Before each dive the operators draw a vacuum through a port in the floor of a submersible drone's hull, and this part then closes the port by hand against 0.6 MPa of seawater. Measured from the port's flat seat, an M10 × 1.5 stainless thread runs from 5 to 15 mm deep, and a 2 mm O-ring lies in a groove of 13.6 to 18.8 mm diameter. The seat lies in a recess 24 mm across, and the hull's rim is 9 mm below it. Twelve a year; it comes out often, with whatever tool is at hand.

Acetal doesn't corrode in the sea and can't gall in a stainless thread, and a dozen plugs are quickly turned from bar. The 20 mm head covers the 18.8 mm groove and leaves 2 mm all round in the recess. It is 6 mm high, so it stays 3 mm inside the hull's rim.

Water presses the head onto its seat with up to 0.6 × π/4 × 18.8² = 167 N, so depth helps the seal and the thread only has to hold the plug in place. The 15 mm shank reaches through the whole insert. A relief 3 mm wide behind the head lets the thread run out and the head sit flat.

A slot 2 mm wide takes a coin. The face under the head presses the O-ring, so it is finished in the first chucking.

The part in build123d (millimetres):

```python
"""Vent plug, drawn head up: the port's seat is z = 0, and +z points out of the hull, which is down on the craft."""

from build123d import *

PORT_THREAD = 10
PORT_PITCH = 1.5
VENT_HEAD_D, VENT_HEAD_H, VENT_L = 20, 6, 15
SLOT_W, SLOT_H, PLUG_EDGE = 2, 1.5, 0.8         # coin slot
UP = (Align.CENTER, Align.CENTER, Align.MIN)
DOWN = (Align.CENTER, Align.CENTER, Align.MAX)


def ring(inner_d, outer_d):
    with BuildSketch() as face:
        Circle(outer_d / 2)
        Circle(inner_d / 2, mode=Mode.SUBTRACT)
    return face.sketch


def relief_of(thread, pitch):
    """Diameter and width of the relief behind a plug's thread."""
    return thread - 1.5 * pitch, 2 * pitch


head_d = VENT_HEAD_D
head_h = VENT_HEAD_H
thread = PORT_THREAD
pitch = PORT_PITCH
length = VENT_L

relief_d, relief_w = relief_of(thread, pitch)
with BuildPart() as plug:
    Cylinder(head_d / 2, head_h, align=UP)
    Cylinder(thread / 2, length, align=DOWN)
    chamfer([plug.edges().sort_by(Axis.Z)[k] for k in (0, -1)], PLUG_EDGE)
    extrude(ring(relief_d, head_d), -relief_w, mode=Mode.SUBTRACT)
    with Locations((0, 0, head_h)):
        Box(2 * head_d, SLOT_W, SLOT_H, align=DOWN, mode=Mode.SUBTRACT)

result = plug.part
```
